The lower half of a figure-shaped cover closes over a desk vacuum's cells and twists off by hand. Datum: deck top, z = 0, on the axis.

- Deck: 80 mm across; centring arcs of radius 37.55, 2 mm high.
- Three hooks, 8° wide, centred at −17.5°, 101° and 239°; room under them from radius 32.9 to 35.9, up to z = 1.7. Stops stand at their clockwise ends. The cover opens by 17° anticlockwise. A sprung nub, 0.75 mm high near radius 33.4, clicks behind the lug near −15°.
- The figure's face must always return to the front.
- Cells lie along X at y = ±19.2, tops at z = 15.5 at most, and must not leave their bays.
- Dome, cemented on: seam at z = 24.5, radius 39.2; its lip is 38.2 in radius and 2.2 long.
- Two arm pegs, 4 × 1.4 mm, enter just under that seam at −143.5° and −81.5°.
- Hand load 10 N down.
- 30,000 a year.

This is a visible shell with working details inside, made by the tens of thousands, so it is injection moulded in ABS. The outside tapers from 39.8 to 39.2 mm radius and the bore widens upward from 37.7, so both draw the same way.

Three lugs, 12° wide and 1.5 mm thick, reach in to radius 33 and run under the hooks with 0.2 mm to spare. They follow the hooks' uneven spacing, 118.5°, 138° and 103.5° apart, so the cover locks in one position only. Their ends are chamfered to start under the hooks.

Two bars cross the bore at y = ±19.2. Their undersides lie at z = 15.9, 0.4 mm over the thickest cell. Each is a 5 mm flange with an upright 1.1 mm web, which stiffens a span of about 65 mm.

A rebate at the top takes the dome's lip with 0.05 mm for cement. Two notches, 4.1 × 1.5 mm, let the arm pegs through.

CAD program (CadQuery, mm):

```python
"""Band."""

from math import cos, radians, sin, tan
import cadquery as cq

BODY_R = 40
BAND_H = 24.5
BASE_TURN, FACE_TURN = 27, 4.5  # turns of this part's axes and of the face in the whole product; here the face lies 22.5 degrees clockwise of -Y
SEAM = 0.1  # edge break at each seam
DRAFT = 0.6
PLAY = 0.15  # a side, between mouldings
LEAD_IN = 0.3
DOME_R, BAND_R = 39.2, 39.8
BAND_BORE = 37.7  # at the lower edge
LAP_R = 38.2
LAP_H = 2.2
CEMENT = 0.05
ARM_SPREAD = 31
PEG_W, PEG_T, PEG_L = 4, 1.4, 3
LUGS = (-15.5, 103, 241)
LUG_ARC = 12
LUG_R = 33
LUG_T = 1.5
CELL_Y = 19.2
HOLD_Z, HOLD_H, HOLD_T, HOLD_W = 15.9, 6, 1.1, 5  # a bar of the band lies 0.4 over the thickest cell


def lean(height, angle=DRAFT):
    return height * tan(radians(angle))


def ring(points):
    """A closed outline in XZ, turned about Z."""
    return cq.Workplane("XZ").polyline(points).close().revolve(360, (0, 0, 0), (0, 1, 0))


def sector(r0, r1, a0, a1):
    def at(r, a):
        return r * cos(radians(a)), r * sin(radians(a))

    middle = (a0 + a1) / 2
    return (
        cq.Workplane("XY")
        .moveTo(*at(r0, a0))
        .lineTo(*at(r1, a0))
        .threePointArc(at(r1, middle), at(r1, a1))
        .lineTo(*at(r0, a1))
        .threePointArc(at(r0, middle), at(r0, a0))
        .close()
    )


def hold_down_feet():
    """The strips of the band's bore that lie under its two bars."""
    spread = 2 * lean(HOLD_Z)
    return (
        cq.Workplane("XY")
        .pushPoints([(0, -CELL_Y), (0, CELL_Y)])
        .rect(2 * BODY_R + spread, HOLD_W + spread)
        .extrude(HOLD_Z, taper=DRAFT)
    )


rebate, step = LAP_R + CEMENT, BAND_H - LAP_H - PLAY
band = ring([(BAND_BORE + LEAD_IN, 0), (BAND_R - SEAM, 0), (BAND_R, SEAM), (DOME_R, BAND_H - SEAM), (DOME_R - SEAM, BAND_H),
             (rebate, BAND_H), (rebate - lean(LAP_H, 0.8), step), (BAND_BORE + lean(step), step), (BAND_BORE, LEAD_IN)])
for angle in LUGS:
    band = band.union(sector(LUG_R, BAND_BORE + 0.5, angle - LUG_ARC / 2, angle + LUG_ARC / 2).extrude(LUG_T))
band = band.edges("%LINE").filter(lambda e: abs(e.Center().z - LUG_T) < 0.01).chamfer(0.4)

# a bar over each cell keeps it in its bay: a web on a flange
bars = cq.Workplane("XY")
for width, height in ((HOLD_T, HOLD_H), (HOLD_W, HOLD_T)):
    bars = bars.union(
        cq.Workplane("XY", origin=(0, 0, HOLD_Z))
        .pushPoints([(0, -CELL_Y), (0, CELL_Y)])
        .rect(2 * BODY_R, width)
        .extrude(height, taper=DRAFT)
    )
band = band.union(bars.intersect(cq.Workplane("XY").circle(LAP_R).extrude(BAND_H)))

# under the bars' ends, the bore has its draft the other way
feet = ring([(BAND_BORE, LEAD_IN), (LAP_R, LEAD_IN), (LAP_R, HOLD_Z), (BAND_BORE - lean(HOLD_Z), HOLD_Z)])
band = band.union(feet.intersect(hold_down_feet()))

pegs = (
    cq.Workplane("XY", origin=(0, 0, BAND_H))
    .polarArray(LAP_R, FACE_TURN - BASE_TURN - 90 - ARM_SPREAD, 2 * ARM_SPREAD, 2)
    .rect(2 * PEG_L, PEG_W + 2 * CEMENT)
    .extrude(-(PEG_T + 2 * CEMENT))
)
result = band.cut(pegs)
```
